The main propeller of a small underwater vehicle is driven by a flooded motor, whose housing must hold a potted stator 21.96 mm across and 20 long and the shaft's aft bearing (4 x 9 x 4 mm), truly in line, in sea water to 300 m. Counting from its front face, a cap's spigot enters 6.5 mm and is fixed by three M2 screws at 3.5 mm; the stator lies from 9.5 to 29.5 mm with the bearing right behind it, and three more M2 screws come in from the duct's vanes at 33.5 mm, both rows at 90°, 210° and 330°. The propeller's hub, 25 mm across, turns 38.5 mm behind the front face; thrust is about 3 N either way, torque 0.05 N·m at most, and five are needed a year.

Water flows over the housing straight onto the propeller's hub, so its outside is 25 mm, the same as the hub. With a 22 mm stator bore that leaves a 1.5 mm wall. It is 37.5 mm long, 1 mm short of the hub.

The stator's gap to the rotor depends on the bearing being true to the bore. Both are therefore bored in one set-up, from the front: 22 mm down to 29.5, then a 9.05 mm seat 4 mm deep. The shoulder behind the seat takes the thrust when the propeller runs astern. A 6.5 mm hole passes the shaft.

The end is 8 mm thick, which gives the vane screws 4.6 mm of thread without reaching the bearing. The front screws only pass through the thin wall into the cap.

Aluminium 6061 carries the motor's heat to the water, and hard anodising guards it against the salt. Where the coat is scratched, the stainless screws would make the aluminium pit. The front face is therefore left bare where it meets the cap, and a wire bonds the cap to a zinc anode.

The coat is 0.03 mm thick and half of it grows outward, so each bore loses 0.03 mm in diameter. The stator still enters, as its bore closes to 21.97 mm. The bearing needs more room: a seat bored to 9.02 mm would close to 8.99 mm and keep it out. The seat is therefore bored to 9.05 mm and closes to 9.02 mm, which leaves 0.02 mm of play for the glue.

The model, in CadQuery:

```python
"""Motor housing."""

import cadquery as cq

BOND = 0.04  # play of a seat that is glued
HARD_COAT = 0.03  # hard anodising; half of it grows outward, so a bore loses this much in diameter
METRIC = {1.6: (0.35, 1.8, None), 2: (0.4, 2.2, 4.5), 2.5: (0.45, 2.7, 5.6), 3: (0.5, 3.2, 6.72)}
VANE_ANGLES = (90, 210, 330)
VANE_SCREW_XS = (508, 538)
HOUSING_X, HOUSING_L, HOUSING_R, STATOR_D, HOUSING_WALL = 504.5, 37.5, 12.5, 22, 8
SHAFT_HOLE = 6.5
VANE_TAPS = (4, 4.6)
WET_BEARING = (4, 9, 4)  # 684: bore, outside, width
WET_SEAT = WET_BEARING[1] + BOND / 2 + HARD_COAT  # as bored, before coating


def turned(profile):
    """The solid of revolution about Z of a closed (radius, z) profile."""
    return cq.Workplane("XZ").polyline(profile).close().revolve(360, (0, 0, 0), (0, 1, 0))


def vane_holes(body, row, d, depth):
    """Cuts a row of flat-ended holes that go inward from the outside of the housing."""
    z = VANE_SCREW_XS[row] - HOUSING_X
    hole = cq.Workplane("YZ", origin=(HOUSING_R, 0, z)).circle(d / 2).extrude(-depth)
    for angle in VANE_ANGLES:
        body = body.cut(hole.rotate((0, 0, 0), (0, 0, 1), angle))
    return body


floor = HOUSING_L - HOUSING_WALL
housing = turned([
    (STATOR_D / 2 + 0.3, 0),
    (HOUSING_R, 0),
    (HOUSING_R, HOUSING_L),
    (SHAFT_HOLE / 2, HOUSING_L),
    (SHAFT_HOLE / 2, floor + WET_BEARING[2]),
    (WET_SEAT / 2, floor + WET_BEARING[2]),
    (WET_SEAT / 2, floor + 0.3),
    (WET_SEAT / 2 + 0.3, floor),
    (STATOR_D / 2, floor),
    (STATOR_D / 2, 0.3),
])
housing = vane_holes(housing, 0, METRIC[2][1], 2)
housing = vane_holes(housing, 1, 2, VANE_TAPS[1])

result = housing
```
